A therapist shuts off single fingers of an air-driven glove with small quarter-turn valves; this is their housing. 150,000 a year.

Datum: the crossing of air passage and stem axis. Soft tubes, 3 x 5, arrive from opposite sides, square to the stem. The plug has a round stem of 3.6. Its snap nose catches 6.7 below the datum. A lug on it, 2 wide and 9.5 long, starts 3.6 above the datum and has to stop at both ends of 90°. The plug's handle, 14 long, starts 6.2 above the datum and has to turn clear of the housing. Fingers turn it with up to 0.2 N m.

A rubber sleeve seals the stem: 6.05 outside, 4.6 long, with two ribs 7.2 across and 1.4 wide that must not turn. Squeezed, it grows to 5.3, and its ports must then lie on the passage. Air is at -55 to +120 kPa. The valve sits on the back of the hand, so keep it within 25 along the tubes and 15 high.

The seal decides the inside. A bore of 6 presses the rubber sleeve lightly, and two grooves take its ribs. The floor lies 2.7 below the passage, half the squeezed sleeve's length, so the ports line up. Over 2.8 mm round the ports the bore has no draft, and the squeeze stays even there.

Below the floor a foot guides the stem in a 3.8 hole and ends at 6.5, just above the plug's snap nose. On top, the rim is cut away over two quarter sweeps of the lug. The two posts left are its stops. At 0.2 N m each takes 25 N, about 5 MPa in shear.

The barrel is 9.5 across and 12.5 high. Two barbs in line, 3.5 with a 3.9 ridge, make it 19.5 long. Their bore is 1.4.

PC shrinks little and evenly, which keeps the seal's bore true. The part is injection-moulded and parted through the barbs; their pins shut on the core of the barrel.

The part in FreeCAD (millimetres):

```python
"""Valve body."""

import FreeCAD as App
import Part
from FreeCAD import Vector

BARB = (3.5, 3.9, 5, 1.4)
BARREL_D, BARREL_BORE, BARREL_Z, CROWN_H = 9.5, 6, (-6.5, -2.7, 3.5), 2.5  # its foot, floor and rim
STEM_D = 3.6
STEM_PLAY = 0.2
SEAL_SEAT = 2.8  # the barrel has no draft over this length, round the ports
SEAL_KEYS = (7.2, 1.4)  # over its two ribs, and their width
LUG_W = 2


def turned(profile):
    """A solid about Z through (radius, z), closed along the axis."""
    points = [Vector(x, 0, z) for x, z in [*profile, (0, profile[-1][1]), (0, profile[0][1])]]
    section = Part.Face(Part.makePolygon(points + points[:1]))
    return section.revolve(Vector(0, 0, 0), Vector(0, 0, 1), 360)


def block(x, y, z, r=0):
    """A block between two x, two y and two z."""
    box = Part.makeBox(x[1] - x[0], y[1] - y[0], z[1] - z[0], Vector(x[0], y[0], z[0]))
    if r:
        box = box.makeFillet(r, [e for e in box.Edges if e.BoundBox.ZLength > (z[1] - z[0]) / 2])
    return box


def barb(sizes, root=1):
    """A hose barb along Z that stands on z = 0 and reaches root into what carries it."""
    shank, ridge, length, _ = sizes
    return turned([(shank / 2, -root), (shank / 2, length / 2), (ridge / 2, length / 2), (ridge / 2, length / 2 + 0.4), (shank / 2, length)])


def heading(at, direction):
    turn = App.Rotation(Vector(0, 0, 1), Vector(*direction)) * App.Rotation(Vector(0, 0, 1), 90)
    return App.Placement(Vector(*at), turn)


def seal_keys(*z):
    return block((-SEAL_KEYS[0] / 2, SEAL_KEYS[0] / 2), (-SEAL_KEYS[1] / 2, SEAL_KEYS[1] / 2), z, 0.4)


def barrel_bore():
    """With two grooves for the ribs of the seal."""
    (low, floor, high), r, guide = BARREL_Z, BARREL_BORE / 2, (STEM_D + STEM_PLAY) / 2
    bore = turned([(guide, low), (guide + 0.03, floor - 0.5), (guide + 0.3, floor), (r - 0.02, floor), (r, -SEAL_SEAT / 2), (r, SEAL_SEAT / 2),
                   (r + 0.03, high - 0.5), (r + 0.4, high), (r + 0.43, high + CROWN_H)])
    return bore.fuse(seal_keys(floor, high + CROWN_H)).removeSplitter()


def quarter_turn(wide, z0, z1):
    """What a lug of this width sweeps between the -X and the +Y axis."""
    return block((-BARREL_D, wide / 2), (-wide / 2, BARREL_D), (z0, z1))


(low, floor, high), r, foot = BARREL_Z, BARREL_D / 2, STEM_D / 2 + 1.3
barrel = turned([(foot, low), (foot + 0.1, floor - 1.4), (r - 0.1, floor - 1.4), (r, 0), (r - 0.1, high + CROWN_H)])
bore, nipple, sweep_of_lug = barrel_bore(), barb(BARB), quarter_turn(LUG_W, high, high + CROWN_H)

part = barrel.multiFuse([nipple.transformed(heading((0, side * r, 0), (0, side, 0)).toMatrix()) for side in (1, -1)]).removeSplitter()
part = part.cut(bore)
for angle in (0, 180):  # two posts remain, which leave the lug a quarter turn
    part = part.cut(sweep_of_lug.rotated(Vector(0, 0, 0), Vector(0, 0, 1), angle))
part = part.cut(Part.makeCylinder(BARB[3] / 2, 30, Vector(0, -15, 0), Vector(0, 1, 0)))

result = part.removeSplitter()
Part.show(result)
```
